- Lines the jaw of a carton gripper, so that cartons of up to 50 kg hang by friction alone.
- The jaw is a flat steel plate, 530 mm wide and 300 high. Heights are from its lower edge.
- Screw heads, 14 mm across and 4.4 high, stand on the jaw's face at heights of 248 and 284. The carton must not be pressed against them.
- Squeeze: 1.1 to 1.4 kN a jaw. A friction of 0.5 on cardboard is needed.
- Jaw and lining go down between stacked cartons. The lining may take up to 7 mm.
- Cardboard dust, dry.
- 24 a year, and spares.

Friction is the whole task. Natural rubber grips dry cardboard well; the 0.5 is to be checked on the customer's cartons. I cut it from sheet, as a mould would bring nothing to a flat pad.

It covers the jaw's full width, 530 mm, and its lower 230 mm. The lowest screw heads begin at 241, so the pad stops 11 mm short of them. It is also thicker than the heads are high, which keeps the carton off them.

On a carton that covers all of it, 1.4 kN presses with only 11 kPa. Two pads at 1.1 kN and 0.5 hold 1.1 kN, over twice the weight of 50 kg.

At 5 mm it stays inside the 7 allowed between cartons. It has no holes and is glued on. The corners are rounded by 5 mm, so that they don't catch and peel.

CAD program (CadQuery, mm):

```python
"""Jaw pad. Lies on its glued face, z = 0; x runs across the jaw and y up it, with the jaw's lower edge at y = -390."""

import cadquery as cq

JAW_W = 530
JAW_Z = (-390, -90)
PAD_T = 5
PAD_TOP = -160

pad = (
    cq.Workplane("XY", origin=(0, (JAW_Z[0] + PAD_TOP) / 2, 0))
    .rect(JAW_W, PAD_TOP - JAW_Z[0])
    .extrude(PAD_T)
    .edges("|Z")
    .fillet(5)
)

result = pad
```
